Every motor pod of a drone shows a white light outward at dusk. This is the window over it.

- The pod is a drum of 35.5 mm radius. A flat seat lies 28.5 mm from its axis, in a pocket 22.3 mm wide and 27.8 mm high with corners of 4.15 mm radius, open outward.
- A board 17 wide, 22 high and 1.2 mm thick is stuck in the middle of that seat, with three small LEDs of about 1 W in all. The window must clear it all round.
- It should follow the drum's curve and stand out by less than 2 mm, as pods get knocked in transport.
- It keeps rain and dust off the board for good; nobody needs to open it.
- Sun, frost, stones from the landing pad.
- Needed: 800 a year.

Knocks and stones rule out brittle acrylic, so the lens is clear polycarbonate. It must be a UV-stabilised grade, as the plain one yellows and turns brittle in the sun. At 800 a year one small mould is worth having, and it gives a clear surface that a print would not.

The shape is a shallow box, open toward the seat. It measures 22 x 27 mm at the rim, which leaves 0.15 mm at each side of the pocket and 0.4 above and below for glue. The wall is 1.6 mm throughout, so it cools evenly and doesn't sink. Inside, 18.8 x 23.8 mm goes over the board with 0.9 mm to spare all round.

The crown is curved to a radius of 36.4 mm about the drum's axis, so it stands 0.9 mm proud and the light shows to the sides as well. Under it, about 5 mm remain above the middle of the board for the LEDs, and 4 at its sides. The sides have 1 degree of draft toward the crown, so the part leaves the mould in a straight pull.

CAD program (FreeCAD, mm):

```python
"""Light lens."""

import math

import FreeCAD as App
import Part
from FreeCAD import Vector

LENS = (22, 27)
LENS_R = 4
LENS_SEAT = 28.5
LENS_CROWN = 36.4
LENS_WALL = 1.6


def panel(width, height, radius, z=0):
    """Outline of a rounded rectangle at height z."""
    x, y = width / 2, height / 2
    cx, cy = x - radius, y - radius
    up = Vector(0, 0, 1)
    return Part.Wire([
        Part.makeLine(Vector(-cx, -y, z), Vector(cx, -y, z)),
        Part.makeCircle(radius, Vector(cx, -cy, z), up, 270, 360),
        Part.makeLine(Vector(x, -cy, z), Vector(x, cy, z)),
        Part.makeCircle(radius, Vector(cx, cy, z), up, 0, 90),
        Part.makeLine(Vector(cx, y, z), Vector(-cx, y, z)),
        Part.makeCircle(radius, Vector(-cx, cy, z), up, 90, 180),
        Part.makeLine(Vector(-x, cy, z), Vector(-x, -cy, z)),
        Part.makeCircle(radius, Vector(-cx, -cy, z), up, 180, 270),
    ])


def lens_body(inset):
    """z outward from the rim, x up the pod; its crown follows the pod's wall."""
    width, height, radius = LENS[1] - 2 * inset, LENS[0] - 2 * inset, LENS_R - inset
    draft = 12 * math.tan(math.radians(1))
    body = Part.makeLoft([
        panel(width, height, radius),
        panel(width - 2 * draft, height - 2 * draft, radius - draft, 12),
    ], True, True)
    crown = Part.makeCylinder(LENS_CROWN - inset, 2 * LENS[1], Vector(0, 0, -LENS[1]))
    crown.rotate(Vector(0, 0, 0), Vector(0, 1, 0), 90)
    crown.translate(Vector(0, 0, -LENS_SEAT))
    return body.common(crown)


lens = lens_body(0).cut(lens_body(LENS_WALL))

result = lens.removeSplitter()
Part.show(result)
```
